Two conveyor beds meet end to end over a support, and we need a piece for each side that ties them together and keeps their decks flush under the sliding belt.

It lies on the flat outer face of the walls, which cover the beds' sides. Measured from the joint and the deck's top, M10 bolts come through bed and wall 105 to either side, at 28 and 70 below. Their square necks are held in the bed. Above deck level the walls' end flanges stand out; the support's plate begins 89 below.

The belt presses the beds together. At the point where the drum slips, each of the two belt strands at the head pulley pulls 7.9 kN. That makes 15.8 kN, acting 51 below the deck, or 7.9 kN a side. Assume that the bed ends may not quite touch.

It is fitted on site with hand tools, in a dusty warehouse. Make 1,200 a year.

If the bed ends do not touch, this plate may carry its side's whole thrust of 7.9 kN. A flat piece of 5 mm S235, 300 x 74, laser-cut and powder-coated, is ample. Through a pair of holes it has (74 - 2 x 11) x 5 = 260 mm², so the stress is 30 MPa. Each bolt passes on about 4 kN.

The bolt rows lie evenly about a line 49 below the deck. The thrust acts at 51, so it hardly bends the plate in its own plane.

The upper edge stays 12 below the walls' end flanges and the lower edge 3 above the support's plate. That leaves 16 from the hole centres to either edge.

The holes are round, because the bed already keeps the bolts from turning. At 11 mm they give each M10 bolt 1 mm of play, so the two decks can be set flush before the nuts are tightened. The corners are rounded to 6.

The model, in FreeCAD:

```python
"""Splice plate."""

import FreeCAD as App
import Part
from FreeCAD import Vector

CLEAR = {4: 4.5, 5: 5.5, 6: 6.6, 8: 9, 10: 11, 12: 13.5, 16: 17.5}
ROWS = (-28, -70)  # bolt rows in the bed's side
SPLICE_BOLTS = (56, 105)  # from a bed's end
SPLICE_T, SPLICE_L, SPLICE_Z = 5, 300, (-86, -12)

plate = Part.makeBox(
    SPLICE_T,
    SPLICE_L,
    SPLICE_Z[1] - SPLICE_Z[0],
    Vector(-SPLICE_T / 2, -SPLICE_L / 2, SPLICE_Z[0]),
)
corners = [e for e in plate.Edges if e.BoundBox.XLength > SPLICE_T / 2]
plate = plate.makeFillet(6, corners)

holes = [
    Part.makeCylinder(CLEAR[10] / 2, 2 * SPLICE_T, Vector(-SPLICE_T, y, z), Vector(1, 0, 0))
    for y in (-SPLICE_BOLTS[1], SPLICE_BOLTS[1])
    for z in ROWS
]
plate = plate.cut(Part.makeCompound(holes))

result = plate
Part.show(result)
```
